Guide rollers keep a shuttle centred between its rails. This part holds one of them on a 6 mm steel side plate. Seen from outside, the shuttle's end is on the left.

Take the roller's axis and its seat as datum. The axis is vertical, 28 mm out from the plate. The roller hangs below the seat on an M10 stud, 18 mm long, that goes in from underneath. The plate has three M6 threads: 1 mm toward the shuttle's end at 56 mm above the seat, and 21 mm away from the end at 56 and 31 mm.

Storing a tote presses the roller toward the plate with up to 350 N, 12 mm below the seat. The rail's guide face is 50 mm out from the plate. A running wheel comes within 51 mm of the axis on one side, and the end face is 34 mm away on the other. Rollers are changed in service. We need 600 a year.

The force is modest and the shape is a plain prism, so I mill it from 6061-T6 bar. It is 44 mm wide, 65 high and 44 thick, which leaves 6 mm to the guide face.

The M10 thread is 20 mm deep, two diameters, because aluminium threads need length when rollers are changed. The stud's 18 mm go in fully.

Three M6 screws pass right through. Their heads sink 10 mm into counterbores, so M6 × 40 screws reach exactly through the 6 mm side plate, and nothing stands out toward the rail. The roller's force tries to tip the block about its lower edge: 350 × 12 = 4,200 N mm. The upper screws, 56 mm higher, answer that with 75 N, far below their clamping force.

The outline has a step at the lower corner away from the shuttle's end. Its inner radius of 8.5 mm lets a 16 mm cutter, stiff enough for the 44 mm depth, go round it.

CAD program (FreeCAD, mm):

```python
"""Left roller block.

y runs up and z out from the side plate; the shuttle's end lies toward -x.
The roller's axis stands at x = -526, z = 28, and its seat at y = 30.
"""

import math

import FreeCAD as App
import Part
from FreeCAD import Vector

SIDE_X = 355  # from the shuttle's middle to its side covers, which stand 25 outside the side plates
STANDOFF = 25
CLEAR = {2: 2.4, 3: 3.4, 4: 4.5, 5: 5.5, 6: 6.6, 8: 9}
PITCH = {2: 0.4, 3: 0.5, 4: 0.7, 5: 0.8, 6: 1, 8: 1.25, 10: 1.5}
CHEEK_X = SIDE_X - STANDOFF
ROLLER_X = 358
ROLLER_Y = 526
ROLLER_Z = 30
BLOCK_Y, BLOCK_Z, BLOCK_STEP, BLOCK_T, BLOCK_SINK = (496, 540), (ROLLER_Z, 95), (512, 45), 44, 10
BLOCK_SCREWS = [(527, 86), (505, 86), (505, 61)]


def drill(body, points, way, d, depth, point=True):
    """Holes that run from points along way; a blind one ends in the drill's cone."""
    for p in points:
        tool = Part.makeCylinder(d / 2, depth, p, way)
        if point:
            tool = tool.fuse(Part.makeCone(d / 2, 0, 0.3 * d, p + way * depth, way))
        body = body.cut(tool)
    return body


def tap(body, points, way, d, depth):
    """Blind tapped holes, drilled two pitches deeper than the thread."""
    body = drill(body, points, way, d - PITCH[d], depth + 2 * PITCH[d])
    return drill(body, points, way, d, depth, point=False)


def make_roller_block():
    (y0, y1), (z0, z1), (step_y, step_z) = BLOCK_Y, BLOCK_Z, BLOCK_STEP
    r = 8.5  # a little more than the cutter's radius of 8
    k = r * (1 - math.sqrt(0.5))
    arc_start = Vector(step_y - r, step_z, 0)
    arc_mid = Vector(step_y - k, step_z - k, 0)
    arc_end = Vector(step_y, step_z - r, 0)
    straight = Part.makePolygon([
        arc_end,
        Vector(step_y, z0, 0),
        Vector(y1, z0, 0),
        Vector(y1, z1, 0),
        Vector(y0, z1, 0),
        Vector(y0, step_z, 0),
        arc_start,
    ])
    corner = Part.Arc(arc_start, arc_mid, arc_end).toShape()
    outline = Part.Wire(straight.Edges + [corner])
    body = Part.Face(outline).extrude(Vector(0, 0, BLOCK_T))

    down = Vector(0, 0, -1)
    screws = [Vector(y, z, BLOCK_T) for y, z in BLOCK_SCREWS]
    body = drill(body, screws, down, CLEAR[6], BLOCK_T, point=False)
    body = drill(body, screws, down, 2 * 5.5, BLOCK_SINK, point=False)
    return tap(body, [Vector(ROLLER_Y, z0, ROLLER_X - CHEEK_X)], Vector(0, 1, 0), 10, 20)


result = make_roller_block().mirror(Vector(0, 0, 0), Vector(1, 0, 0))
Part.show(result)
```
